On an injection moulding machine, two long cylinder rods are each steadied by an upright post, and this part carries both posts on the machine bed. The bed has two parallel tubes, 160 mm wide and 600 mm between centres, joined at their front end by a cross tube 160 mm wide; all tops are flush. Measured from that front end, the posts' feet run from 10 to 80 mm. Each foot is 60 mm wide, and they stand 175 mm either side of the middle. Rail seats begin at 190 mm.

The rods lie 425 mm above the tubes. They normally run free, but a bowed rod can push sideways with about 2.3 kN, a twentieth of its 45 kN thrust. The bed is indoors and sees some oil. We need 60 a year.

The sideways push matters more than the posts' weight, because it acts 415 mm above the plate's middle and tries to tip the post: 2,300 × 415 = 0.95 kNm.

A flat bar of S355, 90 × 20 mm, is sawn to 640 mm and welded to the bed, then painted with it. No machining is needed, since the posts can be bored in line after welding.

- The length puts 100 mm on each long tube, enough for a sound weld.
- The width leaves 10 mm before and behind each post's foot for its weld.
- For the thickness I ignore the cross tube and let the plate span the 440 mm gap alone. With the post 45 mm from one support, 0.95 kNm × 395/440 over a section modulus of 90 × 20²/6 = 6,000 mm³ gives 143 MPa, well under the steel's yield.

CAD program (CadQuery, mm):

```python
"""Stand plate."""

import cadquery as cq

BED_Y = 300
STAND_W = 90
STAND_T = 20

result = cq.Workplane("XY").box(STAND_W, 2 * BED_Y + 40, STAND_T, centered=(False, True, False))
```
